- Job: one of two upright plates, 40 mm apart, that carry the chain drive of an electric server lifter.
- Datum: countershaft centre; x forward, z up, in mm.
- Joins a vertical steel wall at x 91.
- Outside: flange bearing for the 20 mm shaft, two M10 at ±(39, 22.5).
- Rocker pivot, M10 bolt: (26, 57). Fixed 10 mm stop rod: (−14, 57).
- A 10 mm jockey rod slides from (76, −95) to (76, −34); its spring's M6 anchor is at (76, 95).
- Spring shelf, 6 thick: top at z −108, x −80 to −48.
- Two switches inside, M3 screws: (−95.4, 21), (−89.7, 44.8), (−100, 70.2), (−85.6, 90).
- Keep clear: gearhead, 96 diameter, at (15, 130); cover at x −110.
- Loads: bearing 1.0 kN forward; pivot 1.9 kN up and back; shelf 0.6 kN down.
- Dry, indoors. 800 a year.

Everything here is a hole or an edge in one plane, so the part is a flat plate: 6 mm S235, laser-cut, welded to the wall along its 229 mm front edge and powder coated. At the pivot, 1.9 kN on 6 × 10 mm is 32 MPa of bearing pressure.

The top edge dips to z 74, which leaves 8 mm under the gearhead. In front of the gearhead a horn rises to z 107 for the spring anchor. An ear reaches back to x −105 for the switch screws and stays 5 mm off the cover.

Two legs go down, one to the spring shelf and one around the jockey's slot. The slot is 10.5 mm wide and 71 mm long, so its ends stop the rod. The shaft passes through a 30 mm hole with 5 mm clear all round, because the bearing locates it. The anchor and switch holes are tapped in the plate, which gives the M3 screws two diameters of thread.

The part in CadQuery (millimetres):

```python
"""Plain cheek. It dips under the gearhead; an ear at its rear carries the trip switches."""

import math

import cadquery as cq

LUG = 6
SPINE_T = 4
CHAIN_X = 86
IDLER_R = 35
LOAD_IDLER, JOCKEY = [(CHAIN_X - 3 * IDLER_R, z) for z in (402, 262)]  # on the loaded run and on the return run
SHAFT_AT = (-95, 345)
UNIT_PITCH = 90
UNIT_TILT = 30
SHAFT_D = 20
ROCKER_ARM = 50
WEB_DROP = 28
PIVOT = (LOAD_IDLER[0] - ROCKER_ARM, LOAD_IDLER[1])
SPRING_ARM = 90
STOP_ARM = 40
ROD_D = 10
CAM_R = 104
TRIP_ANGLES = (11.5, -11)
TRIP_BODY, TRIP_HOLES, TRIP_ROLLER = (16, 28, 10.3), (10.3, 22.2), 8
TRIP_PRESS, TRIP_STROKE = 2, 3  # the cam's crown presses a roller in so far, of its whole stroke
PLUNGER_X, CAP_NUT_H, SETTING_ROOM, SPRING_WASHER, SHELF_L = PIVOT[0] - SPRING_ARM, 20, 14.5, 2.5, 44
JOCKEY_TRAVEL = (-12, 49)
ANCHOR_Z = 440
LOAD_SPRING = (5.5, 32, 11, 119, 100)
SHELF_TOP = PIVOT[1] - WEB_DROP - CAP_NUT_H - SETTING_ROOM - SPRING_WASHER - LOAD_SPRING[4]
SIDES = (-1, 1)


def polar(radius, angle):
    return radius * math.cos(math.radians(angle)), radius * math.sin(math.radians(angle))


def rounded(corners, thickness):
    """A plate with an outline from corners (u, v) or (u, v, radius)."""
    body = cq.Workplane("XY").polyline([c[:2] for c in corners]).close().extrude(thickness)
    for u, v, radius in (c for c in corners if len(c) == 3):
        body = body.edges(cq.selectors.NearestToPointSelector((u, v, thickness / 2))).fillet(radius)
    return body


UNIT_X, UNIT_Z = polar(UNIT_PITCH / 2, UNIT_TILT)
UNIT_BOLTS = [(SHAFT_AT[0] + s * UNIT_X, SHAFT_AT[1] + s * UNIT_Z) for s in SIDES]
STOP_AT, ANCHOR_AT = (PIVOT[0] - STOP_ARM, PIVOT[1]), (JOCKEY[0], ANCHOR_Z)
TRIPS = [cq.Location((*PIVOT, 0), (0, 0, 1), angle) * cq.Location((-CAM_R + TRIP_PRESS - TRIP_ROLLER / 2, 0, 0))
         for angle in TRIP_ANGLES]  # at their rollers
TRIP_X = -TRIP_ROLLER / 2 - TRIP_STROKE - TRIP_BODY[0] / 2
TRIP_FIXINGS = [(TRIP_X + s * TRIP_HOLES[0] / 2, s * TRIP_HOLES[1] / 2, 0) for s in SIDES]
TRIP_SCREWS = [(place * cq.Location(p)).toTuple()[0] for place in TRIPS for p in TRIP_FIXINGS]


def cheek(upper):
    """In the product's x and z, where the countershaft's centre is (-95, 345); two legs carry the spring shelf and the jockey's slot. It is welded to the wall, the product's spine, from outside only."""
    foot, rear, front, arch = SHELF_TOP - 2 * LUG - 2, PLUNGER_X - SHELF_L / 2, PLUNGER_X + SHELF_L / 2, SHAFT_AT[1] - 45
    lower = [(rear, foot, 5), (front, foot, 5), (front + 15, arch, 15), (JOCKEY[0] - 35, arch, 15), (JOCKEY[0] - 20, foot, 8), (-SPINE_T, foot)]
    return (
        rounded([*lower, *upper, (rear, SHELF_TOP + 20, 10)], LUG)
        .pushPoints([(JOCKEY[0], JOCKEY[1] + sum(JOCKEY_TRAVEL) / 2)])
        .slot2D(JOCKEY_TRAVEL[1] - JOCKEY_TRAVEL[0] + ROD_D, ROD_D + 0.5, 90)
        .cutThruAll()
        .pushPoints([SHAFT_AT]).circle((SHAFT_D + 10) / 2).cutThruAll()
        .pushPoints(UNIT_BOLTS).circle(11 / 2).cutThruAll()
        .pushPoints([PIVOT, STOP_AT]).circle(10.5 / 2).cutThruAll()
        .pushPoints([ANCHOR_AT]).circle(6 / 2).cutThruAll()
    )


horn, dip, ear, z = ANCHOR_Z + 12, PIVOT[1] + 17, PIVOT[0] - CAM_R - 27, PIVOT[1]
blank = cheek([(-SPINE_T, horn), (JOCKEY[0] - 11, horn, 5), (JOCKEY[0] - 18, dip, 8), (PLUNGER_X + 15, dip, 8), (PLUNGER_X - 5, z + 44, 8),
               (ear, z + 44, 5), (ear, z - 46, 5), (PLUNGER_X - 5, z - 46, 8), (PLUNGER_X - 5, SHAFT_AT[1] - 35, 20)])

result = blank.pushPoints(TRIP_SCREWS).circle(3 / 2).cutThruAll()
```
